In a floor scrubber each brush roller runs at 800 rpm, and at its free end it sits on this part, which turns with it on a ball bearing. The datum is the inner face of the head's end plate. The bearing stands on a fixed stub, from 6 to 14 mm out, and its outer ring is 28 mm across. The stub ends at 14 mm. The roller's end face lies at 5 mm. Its bore is 34.1 mm, flares to 38 mm at the mouth, and ends at 19 mm. When the end plate is taken off, the roller must slip off by hand. The load is about 25 N, in dirty water with hair and grit. Yearly need: 4,000.

The cap joins a bearing that stays on the end plate to a roller that comes off. Its outside is therefore a slip fit, 33.8 mm in the roller's 34.1, with a tapered nose to find the bore. Its inside is a press fit: 27.9 mm for the 28 mm ring, with a chamfered mouth and a shoulder at 14 mm. The pressed-in ring stretches the 3 mm wall, and the outside grows by about 0.09 mm to 33.89, which leaves about 0.2 mm in the roller. An outside of 34 mm would grow to 34.09 and leave only 0.01 mm, too little for the roller to slip off by hand.

The inner end is closed by 2.5 mm of material, so water in the roller can't reach the bearing from behind. On the other side the cap reaches 4 mm past the bearing, to 2 mm from the end plate. A 42 mm flange there covers the roller's flared mouth and leaves 0.3 mm to its face.

I turn it from acetal bar, which doesn't rust, hardly swells in water and slides easily in the roller's plastic bore. The shape is round throughout, so a lathe makes it complete and no mould is needed.

CAD program (build123d, mm):

```python
"""Idler cap."""

import math
from build123d import *

FAR = 900
LEAD_IN = 0.5


def spot(axis, u, v, w):
    """A point from its place (u, v) across an axis and w along it."""
    return Vector(*{"X": (w, u, v), "Y": (u, w, v), "Z": (u, v, w)}[axis])


def spots(axis, points, w):
    return [spot(axis, p[0], p[1], w) for p in points]


def corners(points, closed=True):
    """Each corner's place, radius, way in, way out, and turn (left is positive)."""
    at = [Vector(p[0], p[1]) for p in points]
    for k, p in enumerate(points):
        into, out = (at[k] - at[k - 1]).normalized(), (at[(k + 1) % len(at)] - at[k]).normalized()
        if not closed and k in (0, len(at) - 1):
            into = out = into if k else out
        yield at[k], p[2] if len(p) > 2 else 0, into, out, math.atan2(into.cross(out).Z, into.dot(out))


def outline(axis, points, w):
    """A sketch of lines and corner radii, square to an axis."""
    ends, edges = [], []
    for at, r, into, out, turn in corners(points):
        back = r * abs(math.tan(turn / 2))
        middle = at + (out - into).normalized() * (r / math.cos(turn / 2) - r) if r else at
        ends.append([spot(axis, p.X, p.Y, w) for p in (at - into * back, middle, at + out * back)])
    for arc, following in zip(ends, ends[1:] + ends[:1]):
        if (arc[0] - arc[2]).length > 1e-6:
            edges.append(Edge.make_three_point_arc(*arc))
        if (arc[2] - following[0]).length > 1e-6:
            edges.append(Edge.make_line(arc[2], following[0]))
    return Face(Wire(edges))


def rod(at, way, length, d, end_d=None):
    plane = Plane(origin=at, z_dir=way)
    return Solid.make_cone(d / 2, end_d / 2, length, plane) if end_d else Solid.make_cylinder(d / 2, length, plane)


def bosses(axis, points, d, start, end, end_d=None, mode=Mode.ADD):
    add([rod(p, spot(axis, 0, 0, end - start), abs(end - start), d, end_d) for p in spots(axis, points, start)], mode=mode)


def holes(axis, points, d, start=-FAR, end=FAR, end_d=None):
    bosses(axis, points, d, start, end, end_d, Mode.SUBTRACT)


def turned(*profile):
    """A revolve about z of (diameter, z) points."""
    revolve(outline("Y", [(p[0] / 2, *p[1:]) for p in profile], 0), Axis.Z)


CENTRE = [(0, 0)]


def lead_in(points, d, mouth, way):
    """A chamfer at the mouth of seats that run up (1) or down (-1) from it."""
    holes("Z", points, d + 2 * LEAD_IN, mouth, mouth + way * LEAD_IN, d)


CAP_PROFILE = ((42, 2), (42, 4.7), (33.8, 4.7), (33.8, 17), (32, 18))  # the pressed-in bearing swells 33.8 to 33.89, in the roller's 34.1
CAP_BORE = ((27.9, 2), (27.9, 14), (22, 14), (22, 15.5))  # press seat of a 6001 bearing

with BuildPart() as cap:
    turned(*CAP_PROFILE, (0, 18), (0, 15.5), *CAP_BORE[::-1])
    lead_in(CENTRE, *CAP_BORE[0], 1)

result = cap.part
```
